One body keeps both live ends of an outdoor 15 kV fuse cutout apart from its earthed bracket. Sizes run from the middle of its axis. In service it leans 20° forward.

- Each end holds a live steel insert: a 17 mm rod on the axis, starting 84 mm from the middle. It bends forward into a tab 24 mm wide and 10 mm thick, with its outer face at 139 mm.
- An earthed 20 mm steel rod enters from behind at mid-height and ends 3.5 mm past the axis.
- No insert may pull or twist out.
- Leakage path from either live insert to the earthed one: at least 180 mm. Impulse: 110 kV.
- Load at the upper insert: 200 N downward, up to 215 mm in front of the middle, measured level.
- It stands 30 years of sun, rain and frost, and must shed water.
- Volume: 100,000 a year.

Each half must insulate on its own, between a live end and the earthed middle. Glazed porcelain suits 30 years outdoors, because its glaze doesn't age in sunlight. The body is turned from a pugged blank, its cavities are cut before firing, and it is fired once.

Four sheds stand on each side of a plain band. One shed gives about 37 mm of surface in 17 mm of length, and each half reaches just over 200 mm. The shed tops fall at least 22°, so at a 20° lean they still drain by 2° at the back.

Fired porcelain varies by a few per cent, so 30 mm cavities leave room for sulfur cement round the rods. Two blind flutes in each cavity lock the cement against pull and twist. Troughs 32 mm wide let the tabs out forward.

The load gives 200 × 0.215 = 43 Nm. On the 58 mm core, with the fluted cavity counted as a 37 mm bore, that is under 3 MPa.

CAD program (CadQuery, mm):

```python
"""Insulator. A plain band between two sets of sheds, the outermost ones smaller."""

import cadquery as cq
from math import cos, radians, sin, tan

INS_HALF, INS_R, END_R = 143.5, 44, 39.5
BAND_Z, END_Z = (-30, 27), (-110, 108)
SHEDS, SHED_PITCH, GROOVE_Z, ROOT_R = 4, 17, 35, 22
SHED_TOP, SHED_UNDER, SHED_DROOP, SHED_TIP, SHED_ROOT = 22, 8, 1.5, 3.3, 2.5
TROUGH_W, TROUGH_Z, TROUGH_FLARE = 32, 116, 9
BROW = cq.Plane(origin=(26, 0, INS_HALF), xDir=(0, 1, 0), normal=(sin(radians(60)), 0, cos(radians(60))))
CAVITY_D = 30
CAVITY_Z = 80
CAVITY_X = 7
FLUTES, FLUTE_D, FLUTE_DEPTH, FLUTE_Z = 2, 9, 3.5, (5, 29)


def outline(*corners):
    sketch = cq.Sketch().polygon([c[:2] for c in (*corners, corners[0])])
    for x, y, radius in (c for c in corners if len(c) > 2):
        sketch.reset().vertices(cq.selectors.NearestToPointSelector((x, y, 0))).fillet(radius)
    return sketch.reset()


def cavity(depth):
    """For an insert, along z from its floor; blind flutes lock the cement against pull and twist."""
    flutes = (
        cq.Workplane("XY", origin=(0, 0, FLUTE_Z[0]))
        .polarArray((CAVITY_D - FLUTE_D) / 2 + FLUTE_DEPTH, 90, 360, FLUTES)
        .circle(FLUTE_D / 2)
        .extrude(FLUTE_Z[1] - FLUTE_Z[0])
        .edges("%CIRCLE")
        .fillet(3)
    )
    return cq.Workplane("XY").circle(CAVITY_D / 2).extrude(depth).edges("<Z").fillet(4).union(flutes)


top, under = tan(radians(SHED_TOP)), tan(radians(SHED_UNDER))
depth = SHED_PITCH / (top + under)
upper, lower = [], []
for k in range(SHEDS + 1):
    z, root, tip = GROOVE_Z + k * SHED_PITCH, ROOT_R + 4 * (k == SHEDS), ROOT_R + depth - 6 * (k == SHEDS - 1)
    upper += [(root, SHED_DROOP + z, SHED_ROOT), (tip, SHED_DROOP + z + depth * under, SHED_TIP)]
    lower += [(root, SHED_DROOP - z, SHED_ROOT), (tip, SHED_DROOP - z - depth * top, SHED_TIP)]
profile = outline((0, -INS_HALF), (END_R, -INS_HALF, 3), (END_R, END_Z[0], 6), *lower[-2::-1], (INS_R, BAND_Z[0], 6),
                  (INS_R, BAND_Z[1], 6), *upper[:-1], (END_R, END_Z[1], 5), (END_R, INS_HALF, 7), (0, INS_HALF))
part = cq.Workplane("XZ").placeSketch(profile).revolve(360, (0, 0, 0), (0, 1, 0))
part = part.cut(cq.Workplane(BROW).rect(4 * INS_R, 4 * INS_R).extrude(2 * INS_R))

# Troughs let the end inserts out forward (+x); the top one is flared behind
troughs = (
    cq.Workplane("XY", origin=(INS_R, 0, TROUGH_Z))
    .slot2D(2 * INS_R + TROUGH_W, TROUGH_W)
    .extrude(INS_HALF - TROUGH_Z)
    .edges("<Z")
    .fillet(TROUGH_W / 2 - 2)
    .union(cavity(INS_HALF - CAVITY_Z).translate((0, 0, CAVITY_Z)))
    .mirror("XY", union=True)
)
cone = cq.Solid.makeCone(TROUGH_W / 4, INS_R, 2 * TROUGH_FLARE, pnt=cq.Vector(0, 0, INS_HALF - TROUGH_FLARE))
flare = (
    cq.Workplane("XY", origin=(0, 0, INS_HALF))
    .slot2D(2 * TROUGH_FLARE + TROUGH_W, TROUGH_W)
    .extrude(-TROUGH_FLARE)
    .intersect(cq.Workplane(obj=cone))
)
side_cavity = cavity(CAVITY_X + INS_R + 1).rotate((0, 0, 0), (0, 1, 0), -90).translate((CAVITY_X, 0, 0))

result = part.cut(troughs).cut(flare).cut(side_cavity)
```
